Behind the two horizontal bars that carry a stacker's forks we need a part that makes them one carriage. Heights are from the floor with the forks down; y is from the centre.

The bars are 20 mm thick and reach to y ±385. They cover 150 to 250 mm and 457 to 557 mm. The fork hooks need the outermost 13 mm of each bar free behind. Two upright steel roller plates carry it from behind, at y 189 to 209 on each side. With the rated load each fork pulls the upper bar forward with 11 kN, at up to y ±309.

A load backrest is bolted to the sides at y ±435, with M10 screws at heights 365 and 522. A pallet camera sits behind the part and looks forward at height 380 on the centre line, through at least 75 x 30 mm; its M6 screws are at y ±52. A junction box has M6 screws at height 470, y -77 and 127. Sensor leads from both forks must get through at y ±160, height 385. Quantity: 200 a year.

The forks stand up to 110 mm outside the roller plates, so the upper bar bends by 11 kN x 110 mm = 1.2 kN m. Alone, at 20 mm thick, it would see about 180 MPa. With a 20 mm plate welded behind it over 87 mm of height, the two work as one 40 mm section at about 52 MPa. That sets the thickness. I laser-cut the plate from S355, mill the bevels along its top and bottom edges and tap it in a jig.

It runs from 163 to 544 mm high, which leaves 13 mm of each bar free for the hooks. Along square top and bottom edges a fillet weld would stand in that space; without a weld there, the forks' pull peels the upper bar off the plate and the two don't work as one section. So both edges have a bevel of 8 mm at 45 degrees on the side toward the bars, and the weld in it is ground flush. Up to 340 mm it is as wide as the bars. Above that it widens to y ±435, where the M10 threads for the backrest go into its edges.

The openings lie between the bars, where bending is low. Two windows of 110 x 150 mm let the fork leads through and save about 2.5 kg each; their corners have a radius of 25 mm. The camera looks through an opening of 80 x 36 mm. Camera and junction box screw straight into M6 threads in the plate.

CAD program (build123d, mm):

```python
"""Carriage frame."""

import math
from build123d import *

Y = Vector(0, 1, 0)
SIDES = (-1, 1)
DRILL_CONE = 1 / math.tan(math.radians(59))  # depth of a drill's point, in radii
PITCH = {3: 0.5, 4: 0.7, 5: 0.8, 6: 1.0, 8: 1.25, 10: 1.5, 12: 1.75, 16: 2.0, 20: 2.5, 22: 1.5}
EAR = 12
CARRIAGE_LOW = 150
CARRIAGE_H = 407
LIP = 13
FRAME_T = 20
CARRIAGE_HALF = 435
BAR_HALF = 385
CARRIAGE_TOP = CARRIAGE_LOW + CARRIAGE_H
REST_BOLTS = (365, 522)
BOX_Z = 470
CAMERA_Z = 380
HEEL_Z = 70
BEVEL = 8  # for the welds to the bars, ground flush to leave the hooks their room


def rounded(corners):
    """A closed wire through corners (u, v) or (u, v, radius)."""
    points, ends, edges = [Vector(c[0], c[1]) for c in corners], [], []
    for k, (point, corner) in enumerate(zip(points, corners)):
        if len(corner) > 2 and corner[2]:
            a, b = (points[k - 1] - point).normalized(), (points[(k + 1) % len(points)] - point).normalized()
            half, r = math.radians(a.get_angle(b)) / 2, corner[2]
            ends.append((point + a * (r / math.tan(half)), point + (a + b).normalized() * (r / math.sin(half) - r), point + b * (r / math.tan(half))))
        else:
            ends.append((point,))
    for end, following in zip(ends, ends[1:] + ends[:1]):
        if len(end) > 1:
            edges.append(Edge.make_three_point_arc(*end))
        if (following[0] - end[-1]).length > 1e-6:
            edges.append(Edge.make_line(end[-1], following[0]))
    return Wire(edges)


def outline(corners, mode=Mode.ADD):
    add(Face(rounded(corners)), mode=mode)


def both(corners, across=1):
    """Half an outline and its mirror image; across is the coordinate that changes its sign."""
    return list(corners) + [tuple(-v if k == across else v for k, v in enumerate(c)) for c in corners[::-1]]


def circles(points, d):
    with Locations(*points):
        Circle(d / 2, mode=Mode.SUBTRACT)


def windows(points, width, height, r):
    with Locations(*points):
        RectangleRounded(width, height, r, mode=Mode.SUBTRACT)


def cutter(points, along, profile):
    tool = Solid.revolve(Face(Wire.make_polygon([(r, 0, z) for r, z in profile])), 360, Axis.Z)
    add([Plane(Vector(p), z_dir=along).location * tool for p in points], mode=Mode.SUBTRACT)


def tap(points, along, d, depth):
    """Blind tapped holes: the core runs on for three pitches and ends in the drill's point."""
    core, floor = round(d - PITCH[d], 1) / 2, depth + 3 * PITCH[d]
    cutter(points, along, [(0, 0), (d / 2, 0), (d / 2, depth), (core, depth), (core, floor), (0, floor + core * DRILL_CONE)])


def unit_bolts(width, height):
    """Screw places in the two ears of a unit."""
    return [(a * (width + EAR + 2) / 2, b * (height / 2 - 14)) for a in SIDES for b in (SIDES if height > 95 else (0,))]


FRAME_UNITS = {"Junction box": (190, 60, 80, 25, BOX_Z), "Pallet camera": (90, 44, 48, 0, CAMERA_Z), "Pallet switch": (40, 40, 40, 0, HEEL_Z)}
FRAME_BOLTS = {name: [(y + u, z + v) for u, v in unit_bolts(width, height)] for name, (width, height, depth, y, z) in FRAME_UNITS.items()}

with BuildPart() as part:
    with BuildSketch(Plane.YZ):
        outline(both([(BAR_HALF, CARRIAGE_LOW + LIP), (BAR_HALF, 340, 10), (CARRIAGE_HALF, 340), (CARRIAGE_HALF, CARRIAGE_TOP - LIP)], 0))
        windows([(s * 128, 345) for s in SIDES], 110, 150, 25)
        windows([(0, CAMERA_Z)], 80, 36, 5)  # the camera looks through it
        circles(FRAME_BOLTS["Junction box"] + FRAME_BOLTS["Pallet camera"], 6)
    extrude(amount=FRAME_T / 2, both=True)
    front = part.edges().filter_by(Axis.Y).group_by(Axis.X)[0].sort_by(Axis.Z)  # the bars lie on this side, -x
    chamfer([front[0], front[-1]], BEVEL)
    for side in SIDES:
        tap([(0, side * CARRIAGE_HALF, z) for z in REST_BOLTS], -side * Y, 10, 22)

result = part.part
```
